Six rollers per machine, 360 a year, carry an underwater crawler on the inside of its rubber belts.

Use the belt's middle plane and the roller's axle as datums. The axle lies 45 mm above the belt's inner surface, between frame plates 90 mm apart. Guide horns stand up from the belt on both sides of the middle, from 10 to 22 mm out and 16 mm high, and must pass the roller and keep the belt on track.

The fixed axle carries two 6204 bearings (20 × 47 × 14) against a collar that sets them 40 mm apart, inner face to inner face. Outside each go a 1.75 mm circlip to DIN 472 and a 47 × 7 mm pressure seal. Grease fills the space between.

On a stone, one roller may bear 2 kN. Grit is everywhere, and speed stays near 60 r/min.

The axle height makes the treads 90 mm in diameter, and the frame allows a width of 88 mm with 1 mm free at each side.

The horns need a channel. Between two 20 mm rims the roller drops to a 56 mm waist, 48 mm wide. That leaves 2 mm beside each horn and 1 mm under its tip, close enough for the rims to steer the belt.

It is turned from C45 bar, which wears better against grit than mild steel. At 360 a year there is no need for a casting.

Each end is bored 47 mm for seal, circlip and bearing in turn. The groove is 49.5 mm, and the bearing seats against a shoulder 24 mm deep. The 41 mm bore between the shoulders holds the grease. The thinnest wall over a bearing is (56 − 47)/2 = 4.5 mm, where the waist begins, ample even if one bearing takes the whole 2 kN.

The part in build123d (millimetres):

```python
"""Roller. The axle's axis is z; one end lies on z = 0, and the belt's middle plane on z = 44."""

from build123d import *

HORN_GAP, HORN_T, HORN_H = 20, 12, 16  # the belt's guide horns
ROLLER_D = 90
ROLLER_W = 88
BEARING_D = 47
BEARING_W = 14
BEARING_SEAT = 24
CLIP_GROOVE = 49.5
CLIP_SLOT = 1.85


def spin(points, plane=Plane.XY, mode=Mode.ADD):
    """Revolves (diameter, z) points about the plane's normal."""
    with BuildSketch(Plane(plane.origin, plane.x_dir, -plane.y_dir)) as section:
        Polygon(*[(d / 2, z) for d, z in points], align=None)
    revolve(section.sketch, Axis(plane.origin, plane.z_dir), mode=mode)


def stepped(steps, chamfer=0.5, inside=False):
    """(diameter, z) points of a turned outline from z = 0; steps are (diameter, end), and outer corners are chamfered."""
    points, start, sign = [], 0, 1 if inside else -1
    for k, (d, end) in enumerate(steps):
        free = [j in (-1, len(steps)) or sign * (steps[j][0] - d) > 3 * chamfer for j in (k - 1, k + 1)]
        points += [(d + 2 * sign * chamfer, start), (d, start + chamfer)] if free[0] else [(d, start)]
        points += [(d, end - chamfer), (d + 2 * sign * chamfer, end)] if free[1] else [(d, end)]
        start = end
    return points


def turned(shape):
    """A turned body from its outside and its bore, if it has one."""
    outside, bore = shape
    spin(outside + (bore or [(0, 0), (0, outside[-1][1])])[::-1])


def wheel_bore(width):
    """Two bearing seats with their circlip grooves, and the shoulders between them."""
    clip = BEARING_SEAT - BEARING_W
    half = [(BEARING_D + 1.6, 0), (BEARING_D, 0.8), (BEARING_D, clip - CLIP_SLOT), (CLIP_GROOVE, clip - CLIP_SLOT), (CLIP_GROOVE, clip),
            (BEARING_D, clip), (BEARING_D, BEARING_SEAT), (BEARING_D - 6, BEARING_SEAT)]
    return half + [(d, width - z) for d, z in half[::-1]]


ROLLER_RIM, ROLLER_WAIST = ROLLER_W / 2 - HORN_GAP / 2 - HORN_T - 2, ROLLER_D - 2 * HORN_H - 2
ROLLER = (stepped([(ROLLER_D, ROLLER_RIM), (ROLLER_WAIST, ROLLER_W - ROLLER_RIM), (ROLLER_D, ROLLER_W)], 1), wheel_bore(ROLLER_W))

with BuildPart() as roller:
    turned(ROLLER)

result = roller.part
```
